Each folding razor, 200 a year, needs a stiff inner plate for the far side of its handle; it carries the glued outer covers, takes one end of the blade's 2.4 mm pivot pin and stops the blade when it shuts. With the pivot as datum and the handle running toward minus x, the covers are 12.4 mm wide at the pivot, 17.6 mm at x = -45 and 21.8 mm at x = -123; 1.6 mm pins hold them at (-98, -4.5), (-78, -6.9), (-45, -8) and (-25, -6.1) and must end flush inside, where the blade passes, and another crosses the whole handle at (-123, 0.6). The shut blade's square underside rises from (-21, -0.2) to (-29, 1.4), overlaps the plate there by up to 0.55 mm, and presses on it with 107 N, while a 6 mm washer rubs round the pivot, all in soapy water.

The plate has to take a hard local push, stay thin and not rust, so I laser-cut it from 0.8 mm C260 brass sheet. Its outline is that of the covers.

The stop is a seat cut into the upper rim to the shape of the blade's underside. The cut starts 18.5 mm from the pivot, before the blade grows wider than the slot, and runs out through the rim. Its inner corner has a 1 mm radius. Contact is a strip 8 mm long that widens to 0.55 mm, about 2.2 mm², so 107 N gives 48 MPa, which brass sheet carries.

The pivot hole is 2.5 mm and the pin holes 1.7 mm. The four cover pins get 90-degree countersinks on the inner face, 2.6 mm across and 0.45 mm deep, so their ends can be filed flush and 0.35 mm of straight hole remains. The pin at x = -123 runs straight through and needs none.

CAD program (CadQuery, mm):

```python
"""Far liner."""

import math
import cadquery as cq

SPINE_Y = 7
SHANK_TOP = [(-33, SPINE_Y), (-20, 6), (-8, 4.4), (0, 3.2), (8, -0.8), (15, -3.5), (22, -4.1), (29.5, -2.2)]
SHANK_UNDER = [(29.5, -7), (21, -8.6), (10, -7.3), (-3, -5), (-16, -2.7), (-33, -0.7)]
LINER_T = 0.8
WEDGE_PIN_X, END_PIN_X, BONE_PINS_X, NOSE_PIN_X = -123, -98, (-78, -45), -25
HANDLE = [(-133, 3.1, 10.6), (WEDGE_PIN_X, 0.6, 10.9), (END_PIN_X, -4.5, 10.4), (BONE_PINS_X[0], -6.9, 9.7), (BONE_PINS_X[1], -8, 8.8),
          (NOSE_PIN_X, -6.1, 7.9), (-11, -3.1, 7.1), (0, 0, 6.2), (4.5, 1.1, 5.1), (7.5, 1.7, 3.3), (10, 2.2, 0.8)]
END_TIP, NOSE_TIP = (-131.3, 2.7), (9.4, 2.1)
STATIONS = 48
MIDDLE = {x: (x, y) for x, y, _ in HANDLE}
HOLE_D = 1.7
PIVOT_HOLE_D = 2.5
PIN_END_D = 2.6
LINER_SINK = 90
SHUT_ANGLE = -5  # blade to the handle
SEAT_FROM, SEAT_TO, SEAT_R = 18.5, 32, 1  # from the pivot, and the radius of its corner


def stations():
    """Even sections along the handle: middle, direction and half width."""
    guide, rows = cq.Edge.makeSpline([cq.Vector(*row) for row in HANDLE]), []
    for t in (i / STATIONS for i in range(STATIONS + 1)):
        x, y, half = guide.positionAt(t).toTuple()
        way = guide.tangentAt(t)
        rows.append((x, y, math.atan2(way.y, way.x), half))
    return rows


def handle_outline():
    upper, lower = (
        [(x - way * half * math.sin(lean), y + way * half * math.cos(lean)) for x, y, lean, half in stations()[1:-1]]
        for way in (1, -1)
    )
    return (
        cq.Workplane("XY")
        .spline([*upper, NOSE_TIP, *reversed(lower)])
        .threePointArc(END_TIP, upper[0])
        .close()
    )


shank = (
    cq.Workplane("XY")
    .spline(SHANK_TOP, tangents=[(1, 0), (1, 0.25)])
    .lineTo(*SHANK_UNDER[0])
    .spline(SHANK_UNDER, tangents=[(-1, -0.7), (-1, 0.1)])
    .close()
    .rotate((0, 0, 0), (0, 0, 1), SHUT_ANGLE)
)

seat_outline = (
    cq.Sketch()
    .circle(SEAT_TO)
    .circle(SEAT_FROM, mode="s")
    .face(shank.val(), mode="i")
    .push([(-SEAT_TO, 0)])
    .rect(2 * SEAT_TO, 2 * SEAT_TO, mode="i")
    .reset()
)

seat = (
    cq.Workplane("XY")
    .placeSketch(seat_outline)
    .extrude(LINER_T)
    .edges("|Z")
    .edges("<Y")
    .fillet(SEAT_R)
)

result = (
    handle_outline()
    .extrude(LINER_T)
    .cut(seat)
    .faces(">Z")
    .workplane(origin=(0, 0, 0))
    .pushPoints([(0, 0)])
    .hole(PIVOT_HOLE_D)
    .pushPoints([MIDDLE[WEDGE_PIN_X]])
    .hole(HOLE_D)
    .pushPoints([MIDDLE[x] for x in (END_PIN_X, *BONE_PINS_X, NOSE_PIN_X)])
    .cskHole(HOLE_D, PIN_END_D, LINER_SINK)
)
```
